- The fixed outer gear of a planetary stage. Heights are from the face where it seats on the cartridge above.
- Planets: three of 43 teeth, module 0.6, 20° pressure angle, shifted -0.3, on a 17.1 mm radius round a 14-tooth sun. They turn between 15.7 and 27.7 mm up.
- Cartridge: 68 mm bore, 28 mm deep, with an O-ring in its wall 5 mm up; flange 96 mm across.
- Input cover below: it must be centred on the same axis, with an O-ring of its own, and its spigot is 11 mm long.
- Six M6 screws pass through all three on an 85.5 mm circle.
- Worst reaction: 71 N m, about 0.8 kN at each planet.
- Runs in oil. 300 a year.

Sun and planets fix the count at 14 + 2 x 43 = 100 teeth. At this volume broaching is the quickest way to cut them, but the tool has to pass right through. So the ring is open at both ends, and below the teeth the bore is 61.5 mm, just over the 61.1 mm tooth roots.

That bore also centres the input cover and gives its O-ring a smooth wall, which puts both on the axis of the teeth.

Outside, a 67.96 mm spigot 27 mm long fits the cartridge, and its plain surface seals on the O-ring there. The 96 mm flange is 5 mm thick with six 6.6 mm holes. The teeth are 12 mm long and 11.3 mm of that meets the planets. Over their roots 3.4 mm of wall remains. I turn it from quenched and tempered 42CrMo4, which needs no hardening after broaching and so stays round.

The model, in CadQuery:

```python
"""Ring gear. The fixed ring, open at both ends. Its flange seats at z = 0."""

import math
import cadquery as cq

CLEAR = {3: 3.4, 4: 4.5, 5: 5.5, 6: 6.6, 8: 9, 10: 11, 12: 13}
LEAD_IN = 0.5  # chamfer of hole mouths, bores and spigots
PILOT_PLAY = 0.04
FLANGE_SEAT_Z = -130
CARTRIDGE_CIRCLE = 85.5
PRESSURE_ANGLE = 20
FLANGE_D, CARTRIDGE_FLANGE_T = 96, 10
RING_FACE_Z = FLANGE_SEAT_Z - CARTRIDGE_FLANGE_T
STAGE_MODULE = 0.6
RING_TEETH = 100
STAGE_PLAY = 0.04
STAGE_SHIFT = 0.3  # modules: outward on the sun, inward on planets and ring
RING_D = 68
RING_TOP = -113
RING_TEETH_END = -125
RING_FLANGE_T = 5
RING_CLEAR_D = 61.5  # below the teeth: the broach passes right through, and the input cover centres here
COVER_FACE_Z = RING_FACE_Z - RING_FLANGE_T


def polar(radius, angle):
    return radius * math.cos(math.radians(angle)), radius * math.sin(math.radians(angle))


def bolt_circle(diameter, count, start=0):
    return [polar(diameter / 2, start + 360 * k / count) for k in range(count)]


def broken(steps):
    """A turned contour of (diameter, z) corners; a third number chamfers that corner."""
    points = []
    for k, (d, z, *size) in enumerate(steps):
        if not size:
            points.append((d, z))
            continue
        for other in (steps[k - 1], steps[(k + 1) % len(steps)]):
            run = math.hypot((other[0] - d) / 2, other[1] - z)
            points.append((d + (other[0] - d) * size[0] / run, z + (other[1] - z) * size[0] / run))
    return points


def section(steps):
    """Half the section of a turned piece, to be revolved about z."""
    return cq.Workplane("XZ").polyline([(d / 2, z) for d, z in broken(steps)]).close()


def flank(module, teeth, inner, outer, play, shift):
    """Points of one involute flank from radius inner to outer: (radius, degrees from the tooth's middle)."""
    pressure, pitch_r = math.radians(PRESSURE_ANGLE), module * teeth / 2
    base = pitch_r * math.cos(pressure)
    involute = lambda r: math.tan(a := math.acos(min(base / r, 1))) - a
    half = (math.pi / 2 + 2 * shift * math.tan(pressure)) / teeth - play / (2 * pitch_r) + involute(pitch_r)
    start = max(inner, base)
    radii = [start + (outer - start) * (k / 4) ** 1.4 for k in range(5)]
    return [(r, math.degrees(half - involute(r))) for r in ([inner] if inner < base else []) + radii]


def toothed(points, teeth):
    """The outline of a wheel with those flanks, one tooth on +x."""
    edges, step = [], 360 / teeth
    (root, gap), tip = points[0], points[-1][0]
    for k in range(teeth):
        rise = [cq.Vector(*polar(r, k * step - a)) for r, a in points]
        fall = [cq.Vector(*polar(r, k * step + a)) for r, a in reversed(points)]
        top = cq.Vector(*polar(tip, k * step))
        bottom = cq.Vector(*polar(root, (k + 0.5) * step))
        following = cq.Vector(*polar(root, (k + 1) * step - gap))
        edges += [cq.Edge.makeSpline(rise), cq.Edge.makeThreePointArc(rise[-1], top, fall[0]),
                  cq.Edge.makeSpline(fall), cq.Edge.makeThreePointArc(fall[-1], bottom, following)]
    return cq.Wire.assembleEdges(edges)


def inner_teeth(module, teeth, play, shift):
    """The section of the broach that cuts inner teeth."""
    middle = module * (teeth / 2 + shift)
    return toothed(flank(module, teeth, middle - module - 0.1, middle + 1.25 * module, -play, shift), teeth)


CARTRIDGE_SCREWS = bolt_circle(CARTRIDGE_CIRCLE, 6, 30)


def shifted(steps, origin):
    return [(d, z - origin, *c) for d, z, *c in steps]


RING_BORE = STAGE_MODULE * (RING_TEETH - 2 - 2 * STAGE_SHIFT)
RING_FIT_D = RING_D - PILOT_PLAY
RING_GEAR = shifted([(RING_CLEAR_D, COVER_FACE_Z, 1), (FLANGE_D, COVER_FACE_Z, LEAD_IN), (FLANGE_D, RING_FACE_Z, LEAD_IN), (RING_FIT_D, RING_FACE_Z), (RING_FIT_D, RING_TOP, 1),
                     (RING_BORE, RING_TOP, LEAD_IN), (RING_BORE, RING_TEETH_END), (RING_CLEAR_D, RING_TEETH_END)], RING_FACE_Z)


def ring_broach():
    outline = inner_teeth(STAGE_MODULE, RING_TEETH, STAGE_PLAY, -STAGE_SHIFT)
    return cq.Workplane("XY").add(outline).toPending().extrude(RING_TOP - COVER_FACE_Z)


screw_holes = cq.Workplane("XY").pushPoints(CARTRIDGE_SCREWS).circle(CLEAR[6] / 2).extrude(-RING_FLANGE_T)

ring = (
    section(RING_GEAR)
    .revolve(360, (0, 0, 0), (0, 1, 0))
    .cut(ring_broach())
    .cut(screw_holes)
)

result = ring
```
